The hanging leg of a car wash's spray arm swings on this horizontal part when something pushes it, and gets 44 L/min of water at 100 bar through it. Measured from the arm's spindle, a hub takes its root in a 35 mm seat from 27 mm outward and is welded to it; a spring of 40 mm inner diameter pushes outward from 70 mm with up to 2.2 kN; a sliding ring of 35 mm bore needs two 10 mm keys between 153 and 178 mm; the leg's barrel, with 35 mm bushes at both ends, lies from 194 to 272 mm and takes in water at 233 mm; and a 10 mm stop plate that must not turn sits at 275 mm, under an M20 nut. The jets bend it with 122 N·m in the vertical plane, it is always wet, and 300 are needed a year.

Everything sits in line on one axis, so the stem is turned from 304 bar between chuck and centre, 287 mm long, then drilled and keyseated, and passivated once it is welded to the hub. It runs at 34.94 mm in the bushes. A collar 54 mm across and 6 mm thick carries the spring.

Water flows down an 18 mm blind bore at 2.9 m/s and leaves by an 11 mm cross hole into a groove under the barrel's inlet. The hole lies crosswise, on the neutral axis of the jets' moment. An O-ring groove on each side seals the barrel; both rings have the same diameter, so the pressure does not push the leg along.

Two opposite keyways guide the ring without side load. They leave 3.5 mm of wall over the bore, and the bending stress there is about 44 MPa. Two flats, 26 mm apart, hold the stop plate, and the end is threaded M20.

The part in CadQuery (millimetres):

```python
"""Stem; z counts outward from the arm's spindle, and x points up when it is fitted."""

import math
import cadquery as cq

HUB_SEAT_X = 27
STEM_D, STEM_BORE, COLLAR_X, STEM_SHOULDER, STEM_END = 35, 18, 70, 275, 314
STOP_PLATE_T = 10
LEG_ROOT_X = 233
STEM_SEALS = (214, 252)
STEM_KEY = (153, 178)
STEM_FLAT = 13


def tan(degrees):
    return math.tan(math.radians(degrees))


def turned(*steps):
    """A turned piece, from the (diameter, z) points of its half section."""
    return cq.Workplane("XZ").polyline([(d / 2, z) for d, z in steps]).close().revolve(360, (0, 0, 0), (0, 1, 0))


def groove(z0, z1, floor, mouth):
    return turned((floor, z0), (mouth, z0), (mouth, z1), (floor, z1))


def keyway(z0, z1, width, floor):
    """A key's seat with round ends, in a shaft along z, open toward +x."""
    return cq.Workplane("YZ", origin=(floor, 0, (z0 + z1) / 2)).slot2D(z1 - z0, width, 90).extrude(6)


STEM_RUN, STEM_NECK = STEM_D - 0.06, STEM_SHOULDER + STOP_PLATE_T - 1
STEM_OUT = [(STEM_RUN - 2, HUB_SEAT_X), (STEM_RUN, HUB_SEAT_X + 1), (STEM_RUN, COLLAR_X - 6), (54, COLLAR_X - 6), (54, COLLAR_X), (STEM_RUN, COLLAR_X), (STEM_RUN, STEM_NECK - 1.5), (STEM_RUN - 2, STEM_NECK),
            (20, STEM_NECK), (20, STEM_END - 1.5), (17, STEM_END)]
STEM_IN = [(STEM_BORE, HUB_SEAT_X), (STEM_BORE, LEG_ROOT_X + 4), (0, LEG_ROOT_X + 4 + STEM_BORE / 2 / tan(59)), (0, STEM_END)]
STEM_GROOVES = [*((z - 1.6, z + 1.6, 31) for z in STEM_SEALS), (LEG_ROOT_X - 9, LEG_ROOT_X + 9, 28)]  # O-rings 31 x 2.5, water gallery
STEM_PORT, STEM_KEYWAY = (11, LEG_ROOT_X - 2), (*STEM_KEY, 10, 12.5)  # DIN 6885, 10 x 8

stem = turned(*STEM_OUT, *reversed(STEM_IN))
for cut in STEM_GROOVES:
    stem = stem.cut(groove(*cut, 36))

# on the neutral axis of the jets' moment
port = cq.Workplane("XZ", origin=(0, 0, STEM_PORT[1])).circle(STEM_PORT[0] / 2).extrude(STEM_D, both=True)
stem = stem.cut(port)

key_seat = keyway(*STEM_KEYWAY)
flat = (
    cq.Workplane("XY")
    .box(STEM_D - STEM_FLAT, 2 * STEM_D, STOP_PLATE_T, centered=(False, True, False))
    .translate((STEM_FLAT, 0, STEM_SHOULDER))
)
for turn in (0, 180):  # two keys, so that the sliding ring moves without side load; two flats for the stop plate
    stem = stem.cut(key_seat.rotate((0, 0, 0), (0, 0, 1), turn))
    stem = stem.cut(flat.rotate((0, 0, 0), (0, 0, 1), turn))

result = stem
```
